The lower end of a splash-proof servo case, 40 x 20 mm, needs a cover that also keeps the circuit board in place. 200,000 a year. Origin: centre of the joint with the aluminium band above; x towards the lead, depths downwards.

- Motor can at x = -9.25, 17 mm across to depth 4.3 and 15 mm to depth 5.1; its tags reach depth 6.0.
- Board underside 2.0 mm above the joint, x = 0.4 to 18.5, y = ±8.5. The band's inner walls there stand at y = ±8.7. The board may drop 0.3 mm at most.
- Gasket 39 x 19 mm outside, 0.5 mm wide, in the band's rebate; it must not be pushed inwards.
- Four 2 x 28 mm screws at (±17.7, ±7.6), heads 3.4 x 1.2 mm, each with an O-ring 2 x 0.5. Their tips must end 22.2 to 23.5 mm above the joint.
- Lead boot at the x = 20 end: soft neck 5.8 mm wide at its foot, from the joint to depth 3.7; inner flange 9 x 1.5 mm, at x = 17.1 to 18.6, to depth 5.0.
- Total depth 9.9 mm or less.

Everything here can be drawn in one direction, so it is a simple moulding in PA6-GF30, parted at the rim.

The tags reach depth 6.0. With 0.3 mm of air and a 1.2 mm floor the cover is 7.5 mm deep. The side walls give way to a 17.5 mm circle round the motor, where 1.25 mm remains.

Open corner pockets seat the screw heads at depth 5.7, so the tips end 22.3 mm above the joint. A gland 2.8 mm across holds each O-ring.

Four posts rise past the joint and end 0.2 mm below the board, which traps it without a screw. They stand 0.05 mm from the band's walls.

A lip 0.7 mm high backs the gasket. It is left out where screws, motor and boot need the room. The boot's notch is 5.6 mm wide at its foot, 0.2 mm less than the neck, so the rubber is squeezed; its sides open by 3 degrees towards the joint.

The part in CadQuery (millimetres):

```python
"""Bottom cover. Z runs up from the floor's outer face; the joint with the band is at z = 7.5, so depth is 7.5 - z."""

import math
import cadquery as cq

CASE_L = 40
CASE_W = 20
CASE_R = 1.4
BAND_Z0 = 7.5
DRAFT, SHUT_OFF = 0.7, 3
WALL = 1.2
OUT_X = 10
SCREW_X, SCREW_Y = 17.7, 7.6
SCREW_HOLE_D = 2.3
FLOOR_BEVEL_W, FLOOR_BEVEL_H, FLOOR_BLEND_R, POCKET_Z, POCKET_R = 1.8, 1.2, 1, 1.8, 2
GATE_D, GATE_DEPTH = 1.2, 0.3
TUB_L, TUB_W, TUB_CORNER, TUB_MOTOR_D = 36.3, 16.3, 22.4, 17.5
SUMP_Z, SUMP_CORNER, SUMP_LEAN = 3, 21.3, 15
LIP_T, LIP_H, LIP_LEAN, LIP_MOTOR_GAP = 0.6, 0.7, 10, 5
POST_X, POST_T, POST_Y = (2.6, 11.6), 1.1, 7.6
RECESS_L = 37.4
RECESS_W = 17.4
SCREW_GLAND_D = 2.8
SCREW_GLAND_H = 0.7
# Gears as (module, teeth)
MOTOR_PINION, WHEEL_1 = (0.3, 9), (0.3, 46)
PINION_3, OUT_WHEEL = (0.5, 11), (0.5, 33)
CENTRE_X = OUT_X - OUT_WHEEL[0] * (OUT_WHEEL[1] + PINION_3[1]) / 2
MOTOR_X = CENTRE_X - WHEEL_1[0] * (WHEEL_1[1] + MOTOR_PINION[1]) / 2
BOARD_Z = 9.5
BOARD_PLAY = 0.2
BOOT_NECK_W = 5.6
NOTCH_Z = 3.9
ANCHOR_W = 9
ANCHOR_T = 1.5
ANCHOR_Z0 = 2.5
SCREW_PLACES = [(i * SCREW_X, j * SCREW_Y) for i in (1, -1) for j in (1, -1)]


def level(z):
    return cq.Workplane("XY", origin=(0, 0, z))


def rounded_rect(length, width, radius):
    return cq.Sketch().rect(length, width).vertices().fillet(radius)


def octagon(length, width, corner, radius):
    """A rectangle whose corners are cut off along |x| + |y| = corner, to pass the case screws."""
    a, b, c = length / 2, width / 2, corner
    lead_end = [(c - b, -b), (a, a - c), (a, c - a), (c - b, b)]
    points = lead_end + [(-x, -y) for x, y in lead_end]
    return cq.Sketch().polygon(points + points[:1]).vertices().fillet(radius)


def flared_block(z, length, width, height, angle):
    """A rectangular block that starts at z and grows wider by the angle on every side."""
    flare = 2 * abs(height) * math.tan(math.radians(angle))
    return (
        level(z)
        .rect(length, width)
        .workplane(offset=height)
        .rect(length + flare, width + flare)
        .loft(ruled=True)
    )


def bottom_cover_room():
    tub = level(BAND_Z0).placeSketch(octagon(TUB_L, TUB_W, TUB_CORNER, 1)).extrude(SUMP_Z - BAND_Z0, taper=DRAFT)
    sump = (
        level(SUMP_Z)
        .placeSketch(octagon(TUB_L - 0.2, TUB_W - 0.2, SUMP_CORNER, 1.5))
        .extrude(WALL - SUMP_Z, taper=SUMP_LEAN)
    )
    # The walls give way to the motor, and to the boot's inner flange
    motor = level(BAND_Z0).moveTo(MOTOR_X, 0).circle(TUB_MOTOR_D / 2).extrude(SUMP_Z - BAND_Z0, taper=DRAFT)
    flange = (
        level(BAND_Z0)
        .moveTo(RECESS_L / 2 - ANCHOR_T, 0)
        .placeSketch(rounded_rect(2 * ANCHOR_T, ANCHOR_W + 0.3, 0.3))
        .extrude(ANCHOR_Z0 - 0.1 - BAND_Z0, taper=DRAFT)
    )
    return tub.union(sump).union(motor).union(flange)


def gasket_lip():
    """The inner wall of the lower gasket's groove. Where it is left out, the screws, the motor's can and the boot stand behind the gasket."""
    gaps = (
        level(BAND_Z0)
        .rect(TUB_L, TUB_W)
        .extrude(LIP_H)
        .pushPoints(SCREW_PLACES)
        .rect(SCREW_HOLE_D + 0.6, SCREW_HOLE_D + 0.6)
        .extrude(LIP_H)
        .pushPoints([(MOTOR_X, 0)])
        .rect(LIP_MOTOR_GAP, CASE_W)
        .extrude(LIP_H)
        .pushPoints([(MOTOR_X, 0)])
        .circle(TUB_MOTOR_D / 2)
        .extrude(LIP_H)
        .pushPoints([(CASE_L / 2, 0)])
        .rect(4 * ANCHOR_T, ANCHOR_W + 0.3)
        .extrude(LIP_H)
    )
    return level(BAND_Z0).rect(TUB_L + 2 * LIP_T, TUB_W + 2 * LIP_T).extrude(LIP_H, taper=LIP_LEAN).cut(gaps)


def boot_notch():
    return flared_block(NOTCH_Z, 4, BOOT_NECK_W, BAND_Z0, SHUT_OFF).translate((CASE_L / 2, 0, 0))


inset = (BAND_Z0 - FLOOR_BEVEL_H) * math.tan(math.radians(DRAFT))
floor = rounded_rect(CASE_L - 2 * FLOOR_BEVEL_W, CASE_W - 2 * FLOOR_BEVEL_W, 0.5)
bevel = rounded_rect(CASE_L - 2 * inset, CASE_W - 2 * inset, CASE_R - inset)
rim = rounded_rect(CASE_L, CASE_W, CASE_R)
part = (
    level(0)
    .placeSketch(
        floor,
        bevel.moved(cq.Location(cq.Vector(0, 0, FLOOR_BEVEL_H))),
        rim.moved(cq.Location(cq.Vector(0, 0, BAND_Z0))),
    )
    .loft(ruled=True)
    .edges()
    .filter(lambda e: e.BoundingBox().zlen < 0.01 and e.Center().z < POCKET_Z)
    .fillet(FLOOR_BLEND_R)
)

# Corner pockets for the screw heads, with a gland for each O-ring
pockets = (
    level(0)
    .rarray(2 * (SCREW_X + POCKET_R), 2 * (SCREW_Y + POCKET_R), 2, 2)
    .placeSketch(rounded_rect(4 * POCKET_R, 4 * POCKET_R, POCKET_R))
    .extrude(POCKET_Z)
)
glands = level(POCKET_Z).pushPoints(SCREW_PLACES).circle(SCREW_GLAND_D / 2).extrude(SCREW_GLAND_H)
screw_holes = level(POCKET_Z).pushPoints(SCREW_PLACES).circle(SCREW_HOLE_D / 2).extrude(BAND_Z0)
gate = cq.Workplane(obj=cq.Solid.makeCone(GATE_D / 2, GATE_D / 2 - 0.1, GATE_DEPTH))
part = part.cut(pockets).cut(glands).cut(screw_holes).cut(gate)

part = part.cut(bottom_cover_room()).cut(boot_notch()).union(gasket_lip())

post_tops = (
    level(BOARD_Z - BOARD_PLAY)
    .pushPoints([(x, side * (POST_Y + RECESS_W / 2 - 0.05) / 2) for x in POST_X for side in (1, -1)])
    .rect(POST_T, RECESS_W / 2 - 0.05 - POST_Y)
    .extrude(BAND_Z0 - BOARD_Z + BOARD_PLAY)
)
part = part.union(post_tops)
post = flared_block(BAND_Z0, POST_T, 1.4, WALL - BAND_Z0, DRAFT)
for x in POST_X:
    for side in (1, -1):
        part = part.union(post.translate((x, side * (POST_Y + 0.7), 0)))

result = part
```
